This link joins a leg's 2 mm drive pin to a flat push rod that runs inside a square tube. Taking the drive pin as zero, with the root of the tube to the left, the rod is 1.5 mm thick and 4.5 deep, with its top edge 6.3 mm below and two 2 mm cross-pin holes 8.7 mm below, at −9.3 and −0.1. The link is lowered onto the rod through a slot in the tube's wall, 4.4 mm wide, from −12.4 to +3.0. Two fixed 3.5 mm bars, centred 3.2 mm below at −12.7 and +3.3, stand in its way as it travels 8.3 mm to the left and 1.5 down. Its path is an arc round a 6.8 mm hinge drum, centred 2.4 mm above at −4.7, and dips 2.9 mm midway, where the rod also tilts the link by 1°, left end down; the tube's bore reaches from 6.1 to 14.1 mm below. The link pulls with up to 310 N, and 4,000 are made a year.

The link must enter through the slot, yet grip a rod beneath it, so it straddles the rod like a fork. It is milled from aluminium 6061-T6 and anodised.

It is 4 mm thick, which leaves 0.2 mm on each side in the slot. A 1.6 mm slit takes the rod between two 1.2 mm walls. The foot is 13.4 mm long: room for two cross pins 9.2 mm apart, and still 1 mm short of the slot at each end. The arc takes it down under the slotted wall before it moves left past the slot's end, and at the lowest point its tilted left end stays 0.2 mm off the bore's floor.

Above the foot only a neck may remain, because of the bars. On the right it stays within 1.3 mm of the drive pin's centre and clears the bar by 0.2 mm. On the left it widens downward to 3.4 mm, where the bending is greatest; 310 N makes about 100 MPa there, well below the alloy's yield.

The eye is 2.03 mm, free on the drive pin, in a 1.8 mm radius, which clears the hinge drum by 0.1 mm. The cross-pin holes are 2 mm, for spring pins, with small countersinks to start them.

CAD program (build123d, mm):

```python
"""Rod end. Hangs on the leg's drive pin (DOWEL), drops through the tube's closed slot, and straddles the rod.
x runs along the tube, away from its root, and y up from its centre line; the brief's zero, the drive pin, lies at x 150.2, y 10.1."""

import math
from build123d import *

BOND = 0.05
TUBE = 10
ROD_SLOT = (15.4, 4.4)  # closed, under the hinge
HINGE_U, HINGE_W = 145.5, 12.5
CHEEK_KEYS = [(-4.6, 1.4), (4.6, 1.4)]  # the cross pins' places: x from the hinge, y from the tube's centre line
LEVER = 5.3
LEVER_ANGLE = -27
DOWEL_EYE = 2.03
ROD_TOP = 3.8
ROD_DEEP = (2.8, 4.5)
FORK_WIDE, FORK_SLOT, FORK_TOP, FORK_END, ROD_EYE_R = 4, 1.6, 4.8, 2.1, 1.8
FORK_NECK_OUT, FORK_NECK_IN = (1.3, -2.4), 3.4  # from the drive pin: it passes both fixed bars
FORK_PIN_D = 2


def polar(radius, angle, centre=(0, 0)):
    return (centre[0] + radius * math.cos(math.radians(angle)), centre[1] + radius * math.sin(math.radians(angle)))


DOWEL = polar(LEVER, LEVER_ANGLE, (HINGE_U, HINGE_W))
FORK_PINS = [(HINGE_U + u, w) for u, w in CHEEK_KEYS]  # cross pins, pressed in through holes in the tube's sides


def outline(corners):
    """A sketch through corners (x, y, radius)."""
    points = [c[:2] for c in corners]
    area = sum(a[0] * b[1] - b[0] * a[1] for a, b in zip(points, points[1:] + points[:1]))
    with BuildSketch() as sketch:
        Polygon(*(points if area > 0 else points[::-1]), align=None)
        for x, y, radius in corners:
            if radius:
                fillet(sketch.vertices().sort_by_distance((x, y, 0))[0], radius)
    return sketch.sketch


(du, dw), low = DOWEL, ROD_TOP - ROD_DEEP[1]
inner, outer = FORK_PINS[0][0] - FORK_END, FORK_PINS[1][0] + FORK_END
out_u, out_w = FORK_NECK_OUT
body = outline([
    (inner, low, 1), (outer, low, 1), (outer, FORK_TOP - 1, 1), (du + out_u, FORK_TOP + 1, 2), (du + out_u, dw + out_w, 2), (*polar(ROD_EYE_R - 0.05, -10, DOWEL), 0),
    (*polar(ROD_EYE_R - 0.05, 165, DOWEL), 0), (du - FORK_NECK_IN, FORK_TOP, 2), (inner, FORK_TOP, 1)])
with BuildPart() as fork:
    with BuildSketch():
        add(body)
        with Locations(DOWEL):
            Circle(ROD_EYE_R)
    extrude(amount=FORK_WIDE)
    with Locations((HINGE_U, ROD_TOP + BOND, FORK_WIDE / 2)):
        Box(ROD_SLOT[0], TUBE, FORK_SLOT, align=(Align.CENTER, Align.MAX, Align.CENTER), mode=Mode.SUBTRACT)
    for points, diameter in (([DOWEL], DOWEL_EYE), (FORK_PINS, FORK_PIN_D)):
        with Locations(*[(*at, FORK_WIDE) for at in points]):
            CounterSinkHole(diameter / 2, diameter / 2 + 0.2, counter_sink_angle=90)

result = fork.part
```
